A catch holds a drive tray's lever shut until a button is pressed. Datum: the catch's pivot axis; x right, y forward, z from mid-height.

1. Pivot notches at z ±10.3 to ±12.3, open to the rear: 3.2 wide above, 2.9 below. A steel wall at y −1.7 closes them.
2. The lever's tooth moves rearward into place. It is 10 high, reaches from the left to x 0.6, and its front face stops at y 12.7. A pull puts 55 N on it and must not open the catch.
3. The button's pusher, 2.2 × 1.6 at x 19.7, z 0, ends at y 9 and moves 3 rearward. Release within 2.5.
4. Return spring: 3.5 bore, 10 free, 1.4 N/mm, standing on the wall at x 16.4, z 6.4.
5. A 6 mm boss at x 8.6, z 0 is in the way, and so are its ribs: one 2.6 thick at z 0, to x 18.1, and one 1.2 thick down to the floor.
6. Room: z ±10.3 between the notches.
7. 500,000 a year; under 2 g.

The pull must not turn the catch, so the barb's face sits straight ahead of the pivot, at y 13, from x −0.6 to 0.9. The 55 N then passes through the axis. The blade behind the barb is 18 high and 1.7 mm thick at the parting, 1.4 at its foot, and sees about 16 MPa from the pull and its offset. The shaft's ends work harder: each takes 27.5 N about 2.3 mm out from the blade, which bends the lower one, 2.7 mm thick, at about 33 MPa, half of acetal's yield stress.

Acetal slides well on the tooth and in the notches, and moulds in a two-plate tool pulled along the shaft. The 3 mm shaft tapers from the parting to suit, and so fits the narrower lower notch.

The barb overlaps the tooth by 1.2 mm. The button acts 19.3 mm from the axis, so it needs 1.2 × 19.3 / 13 = 1.8 mm to release.

The arm runs at z 3.8 to 9, over the boss, and a finger at its end reaches down to the pusher. A tapered post on the arm's back holds the spring, compressed to 7.6 mm. A ramp on the barb lets the tooth push past.

The part in FreeCAD (millimetres):

```python
"""Pawl."""

from math import atan2, degrees, radians, tan
import FreeCAD as App
import Part
from FreeCAD import Vector

SLIM_DRAFT = 0.6
PAN_T = 0.8
MID = 14
SHIELD_T = 0.6
SHIELD_Z = MID - PAN_T
BODY_Z = SHIELD_Z - 0.9
BUTTON_X = 41.1
PUSHER_H = 1.6
PUSHER_END = 11.3
SHAFT_D, PAWL_ARM_Z, PAWL_ARM_H, PAWL_ARM_T, PAWL_FOOT = 3, 6.4, 5.2, 2.6, -9
SHAFT = (21.4, SHIELD_T + SHAFT_D / 2 + 0.2)
CATCH_Y = 13
CATCH = 1.2
NUB = 0.5
NUB_W = 1.4
SPRING_AT = (37.8, PAWL_ARM_Z)
POST_D = 3.5
POST_L = 3.5

Z = Vector(0, 0, 1)


def drawn(profile, up, down):
    """A closed profile, drawn up and down from its plane and shrinking by the draft on its way.

    The profile lists its corners counterclockwise, as (x, y) or (x, y, radius).
    """
    corners = [(Vector(c[0], c[1], PAWL_ARM_Z), c[2] if len(c) > 2 else 0) for c in profile]
    count = len(corners)
    faces = []
    for height in (up, -down):
        inset = abs(height) * tan(radians(SLIM_DRAFT))
        rise = Z * height
        slants, arcs = [], []
        for i, (corner, r) in enumerate(corners):
            # inward normals of the sides before and after the corner
            n0 = Z.cross(corner - corners[i - 1][0]).normalize()
            n1 = Z.cross(corners[(i + 1) % count][0] - corner).normalize()
            miter = (n0 + n1) * (1 / (1 + n0.dot(n1)))
            turn = degrees(atan2(n0.cross(n1).z, n0.dot(n1)))
            # the lower end keeps its inner corners sharp
            if r > 0 or (turn < 0 and height > 0):
                center = corner + miter * r
                first, last = (
                    (center - n * r, center + n * (inset - r) + rise) for n in (n0, n1)
                )
                middle = center + (n0 + n1).normalize() * (inset - r) + rise
                faces.append(Part.LineSegment(*first).toShape().revolve(center, Z, turn))
                arcs.append(Part.Arc(first[1], middle, last[1]).toShape())
            else:
                first = last = (corner, corner + miter * inset + rise)
                arcs.append(None)
            slants.append((first, last))

        rim = []
        for i in range(count):
            a, b = slants[i][1], slants[(i + 1) % count][0]
            faces.append(Part.Face(Part.makePolygon([a[0], b[0], b[1], a[1], a[0]])))
            if arcs[i]:
                rim.append(arcs[i])
            rim.append(Part.LineSegment(a[1], b[1]).toShape())
        faces.append(Part.Face(Part.Wire(rim)))
    return Part.makeSolid(Part.makeShell(faces))


front, nub_x = PUSHER_END - NUB - SHAFT[1], BUTTON_X - SHAFT[0] - 0.4
back = front - PAWL_ARM_T

# blade with the barb
blade = drawn(
    [
        (-0.8, 0), (1.1, 0), (2.6, back), (2.6, CATCH_Y + 1.8), (1.1, CATCH_Y + 1.8),
        (-CATCH / 2, CATCH_Y + 0.4), (-CATCH / 2, CATCH_Y), (0.9, CATCH_Y), (0.9, front),
    ],
    PAWL_ARM_H / 2,
    PAWL_ARM_Z - PAWL_FOOT,
)

# arm, over the screw boss
arm = drawn(
    [(1.5, back), (nub_x + 2, back), (nub_x + 2, front), (1.5, front)],
    PAWL_ARM_H / 2,
    PAWL_ARM_H / 2,
)

# finger, with a nub that reaches down to the button's pusher
nub_y = front + NUB + (PAWL_ARM_Z - PUSHER_H / 2) * tan(radians(SLIM_DRAFT))
nub_r0, nub_r1 = 0.6, 1
nub_x0, nub_x1 = nub_x - NUB_W / 2, nub_x + NUB_W / 2
finger = drawn(
    [
        (nub_x0, back), (nub_x + 2, back), (nub_x + 2, front),
        (nub_x1, nub_y, nub_r1), (nub_x0, nub_y, nub_r0),
    ],
    PAWL_ARM_H / 2,
    PAWL_ARM_Z + PUSHER_H,
)

# shaft, drafted from the parting
top, foot = (SHAFT_D / 2 - abs(z - PAWL_ARM_Z) * tan(radians(SLIM_DRAFT)) for z in (BODY_Z, -BODY_Z))
shaft = Part.Face(Part.makePolygon([
    Vector(x, 0, z) for x, z in [
        (0, BODY_Z), (top - 0.5, BODY_Z), (top, BODY_Z - 0.5), (SHAFT_D / 2, PAWL_ARM_Z),
        (foot, 0.4 - BODY_Z), (foot - 0.4, -BODY_Z), (0, -BODY_Z), (0, BODY_Z),
    ]
])).revolve(Vector(0, 0, 0), Z, 360)

# spring post
post = Part.makeCone(
    POST_D / 2,
    POST_D / 2 - (POST_L + 0.2) * tan(radians(3)),
    POST_L + 0.2,
    Vector(SPRING_AT[0] - SHAFT[0], back + 0.2, SPRING_AT[1]),
    Vector(0, -1, 0),
)

result = blade.multiFuse([arm, finger, shaft, post]).removeSplitter()
Part.show(result)
```
